Design the work surface of a benchtop key tester. It moves fore and aft, and customers bolt their fixtures to it.

Sizes are from its centre. It rests on two pads, x 61 to 73 on each side and y -40 to 40, with M6 threads at x ±67, y ±29. Fixtures use M5 screws on a 40 mm grid, ten by ten, centred. Rim strips 10 mm wide lie flush with its four edges. Their M4 screws are 205 mm from the centre, three to an edge, at -125, 0 and 125.

The probe presses with 490 N, or 600 N in a crash, at up to x ±150, y ±100. Give is measured and corrected, but keep it low. The mass limit is 5.5 kg. Hands touch it all day in a dry room. Quantity: 150 a year.

Stiffness within 5.5 kg settles the material. The rims fix a 420 mm square. In steel that mass buys only 4 mm of thickness, about a fifth as stiff as 10 mm of aluminium. I take 10 mm 6061, at 4.8 kg before drilling. It also gives each M5 thread two diameters.

The worst load lies 98 mm from a pad's corner. If only an 80 mm wide strip carried it, less two M5 holes, 600 N would give about 50 MPa. The same strip bends 0.3 mm at 490 N, which the correction has to remove.

The M6 counterbores are 6.5 mm deep, so the heads lie 0.5 mm under the face with 3.5 mm of metal below them. They miss the nearest grid holes by 3.4 mm. Those four holes, at x ±60, y ±20, open 1.5 mm over the pads. A screw that comes through one presses on the pad and doesn't clamp the fixture, so I set a limit for the manual: screws reach no more than 9 mm into these four. That keeps their tips 1 mm off the pad and still gives them 1.8 diameters of thread. The plate is milled and drilled flat, with a 0.2 mm chamfer on the outer edges and the tapped holes' upper edges for the hand. The mouths of the four counterbores have the same chamfer, since without it they would be 11 mm rings of sharp edge in a face that hands touch all day.

The part in CadQuery (millimetres):

```python
"""Table."""

import cadquery as cq

BOTH = (-1, 1)
CLEAR = {3: 3.4, 4: 4.5, 5: 5.5, 6: 6.6, 8: 9}
HEAD_ROOM = {3: 6, 4: 7.5, 5: 9.5, 6: 11}
EDGE_BREAK = 0.2
TABLE_W = 420
TABLE_T = 10
GRID = 40
GRID_N = 10
TABLE_SCREW = (67, 29)
TABLE_SINK = 6.5
TABLE_R = 0.5  # its upright corners
RIM = 10
RIM_SCREWS = (-125, 0, 125)

TABLE_SCREWS = [(a * TABLE_SCREW[0], b * TABLE_SCREW[1]) for a in BOTH for b in BOTH]
RIM_AT = (TABLE_W - RIM) / 2
RIM_HOLES = [p for s in BOTH for k in RIM_SCREWS for p in ((s * RIM_AT, k), (k, s * RIM_AT))]

table = (
    cq.Workplane("XY")
    .box(TABLE_W, TABLE_W, TABLE_T, centered=(True, True, False))
    .edges("|Z")
    .fillet(TABLE_R)
    .faces("<Z")
    .edges()
    .chamfer(EDGE_BREAK)
    .faces(">Z")
    .workplane(origin=(0, 0, TABLE_T))
    .rarray(GRID, GRID, GRID_N, GRID_N)
    .hole(5)
    .pushPoints(RIM_HOLES)
    .hole(4)
    .pushPoints(TABLE_SCREWS)
    .cboreHole(CLEAR[6], HEAD_ROOM[6], TABLE_SINK)
    .faces(">Z")
    .edges()
    .chamfer(EDGE_BREAK)  # last, so that it takes in the counterbores' mouths
)

result = table
```
